Four of these hold the front cap on an electric cylinder's barrel, and each also offers the thread by which the customer bolts the cylinder to a machine.

Measured from the mounting face toward the rear:
- The customer's M6 screw enters at 0. The mounting follows ISO 15552, size 32, so the screw may reach 16 mm deep.
- The cap's body begins at 10 mm here; before that the head stands free. The cap has a 10.5 mm hole from 10 mm down to a seat at 19 mm, then a 6.6 mm hole to 26 mm.
- The barrel begins at 26 mm with an M6 thread, 20 mm deep.
- The outer end must lie level with the mounting face, and the part must be tightened from there.

Load for each: 525 N from thrust, plus up to 1.2 kN when someone leans on the cylinder. Splashes occur, indoors. 1,600 are needed a year.

One part has to be both screw and nut, so it gets a long head with its own thread inside. It is turned from free-cutting steel and zinc plated against splashes.

The head is 10 mm in diameter and 22 mm long, which fills the distance from the mounting face to a cap seat at 22 mm. It is tapped M6 to 16 mm. The key socket is broached into the same hole: 6.1 mm across flats and 3.5 mm deep, just wider than the thread. That costs the first 3.5 mm of thread and leaves 12.5 mm, about 2.1 diameters. The drill stops at 18 mm, so 4 mm of solid steel joins head and shank.

A 19 mm head, to suit the cap's seat at 19 mm, would have room for only 13 mm of thread above the solid 4 mm. That is 3 mm short of the 16 mm that a standard mounting's screw may need, and such a screw can jam before it clamps. So the cap's designer is asked to move the seat from 19 to 22 mm, which must be done before the part is made; on the old seat this head would stand 3 mm proud of the mounting face. The move leaves 4 mm of cap under the head. The customer's pull runs through the screw into the barrel and spares the cap; even the whole worst load would shear it with only 1,725/(π x 10 x 4) = 14 MPa.

The shank is 21 mm long and reaches 17 mm into the barrel. At worst the M6 section carries 1,725/20.1 = 86 MPa on top of its tightening.

The model, in CadQuery:

```python
"""Sleeve screw. Holds the front cap; its head carries the M6 mounting thread behind a hexagon socket."""

import math

import cadquery as cq

BOLT_D = 6
LEAD_IN = 0.5
PORT_D = 5
HEAD_D = 10
HEAD_LEN = 22  # from the mounting face to the cap's seat, which must first move from 19 to 22
SHANK_LEN = 21
HEAD_THREAD, HEAD_DRILLED, HEAD_KEY, HEAD_KEY_LEN = 16, 18, 6.1, 3.5  # M6 mounting thread, to the depth in ISO 15552


def hexagon(flats):
    """The corners of a hexagon, the first on +x."""
    radius = flats / 2 / math.cos(math.pi / 6)
    return [(radius * math.cos(i * math.pi / 3), radius * math.sin(i * math.pi / 3)) for i in range(6)]


SLEEVE_SCREW = [
    (0, 0),
    (HEAD_D / 2 - LEAD_IN, 0),
    (HEAD_D / 2, LEAD_IN),
    (HEAD_D / 2, HEAD_LEN - LEAD_IN),
    (HEAD_D / 2 - LEAD_IN, HEAD_LEN),
    (BOLT_D / 2, HEAD_LEN),
    (BOLT_D / 2, HEAD_LEN + SHANK_LEN - 0.8),
    (BOLT_D / 2 - 0.8, HEAD_LEN + SHANK_LEN),
    (0, HEAD_LEN + SHANK_LEN),
]

screw = (
    cq.Workplane("XZ")
    .polyline(SLEEVE_SCREW)
    .close()
    .revolve(360, (0, 0, 0), (0, 1, 0))
    .cut(cq.Workplane("XY").circle(BOLT_D / 2).extrude(HEAD_THREAD))
    .cut(cq.Workplane("XY").circle(PORT_D / 2).extrude(HEAD_DRILLED))
    .cut(cq.Workplane("XY").polyline(hexagon(HEAD_KEY)).close().extrude(HEAD_KEY_LEN))
)

result = screw
```
